This panel closes the right side of a machine's welded base and carries a push-button console of about 4 kg on its outside. We need 60 a year, for indoor use.

All positions are from the middle of the panel's lower edge; minus is towards the operator's end.
- The table's underside is 617 mm up.
- Legs are 80 mm square tubes centred at ±507 mm; end panels cover their outer halves.
- Rails of 80 mm tube run behind the panel, centred 55 and 577 mm up.
- The console has M6 threads at −423 and −37 mm, each at 472 and 517 mm up. Its screws go in from inside the base.
- Inside the console a terminal strip sits against the panel, with M4 screws at −352 and −108 mm, 507 mm up, driven from outside.
- An 8 mm cable passes into the console at −85 mm, 507 mm up.

Four kilograms and the push of a finger are light work for a sheet that is welded to a tube frame all round. I use flat DC01, 2 mm thick, laser cut to 1,014 × 617 mm, so that its ends meet the end panels on the legs' centre lines.

The console's four holes are 6.6 mm, clearance for M6. The upper pair lies 20 mm below the top rail, whose lower face is 537 mm up, so the screws can be reached from inside.

The terminal strip is screwed from outside, and loose nuts would have to be held behind the sheet at the same time. Two 5.4 mm holes therefore take M4 clinch nuts, pressed in before welding. The cable hole is 16 mm: a grommet with a 10 mm bore fits it and keeps the cut edge off the 8 mm cable.

The part in OpenSCAD (millimetres):

```openscad
// Right skin.

$fn = 96;

SIDES = [-1, 1];
CLEAR_6 = 6.6;
CLINCH_HOLE_4 = 5.4;
TABLE_L = 1150;
TABLE_T = 25;
TABLE_Z = 755;
CABINET_Z = 113;
SKIN = 2;
CABINET_H = TABLE_Z - TABLE_T - CABINET_Z;
LEG_Y = 68;
SIDE_SKIN_L = TABLE_L - 2 * LEG_Y;
CONSOLE_Y = 345;
CONSOLE_L = 416;
CONSOLE_TOP = 721;
STRAP_W = 30;
STRAP_HOLE_Z = [-91, -136];
CONSOLE_CABLE_Y = 490;
CONSOLE_CABLE_Z = 620;
GROMMET_HOLE = 16;
STRIP_SCREW_Y = [-122, 122];
STRAP_Y = (CONSOLE_L - STRAP_W) / 2;
CONSOLE_SCREWS = [for (s = SIDES, z = STRAP_HOLE_Z) [CONSOLE_Y + s * STRAP_Y, CONSOLE_TOP + z]];
EPS = 0.01;

// Holes through the skin at [y, z] spots, measured from the table's end and the floor.
module drilled(spots, d) {
    for (p = spots)
        translate([-SKIN - EPS, p[0] - TABLE_L / 2, p[1] - CABINET_Z])
            rotate([0, 90, 0])
                cylinder(d = d, h = SKIN + 2 * EPS);
}

difference() {
    translate([-SKIN, -SIDE_SKIN_L / 2, 0])
        cube([SKIN, SIDE_SKIN_L, CABINET_H]);
    drilled(CONSOLE_SCREWS, CLEAR_6);
    drilled([[CONSOLE_CABLE_Y, CONSOLE_CABLE_Z]], GROMMET_HOLE);
    drilled([for (y = STRIP_SCREW_Y) [CONSOLE_Y + y, CONSOLE_CABLE_Z]], CLINCH_HOLE_4);
}
```
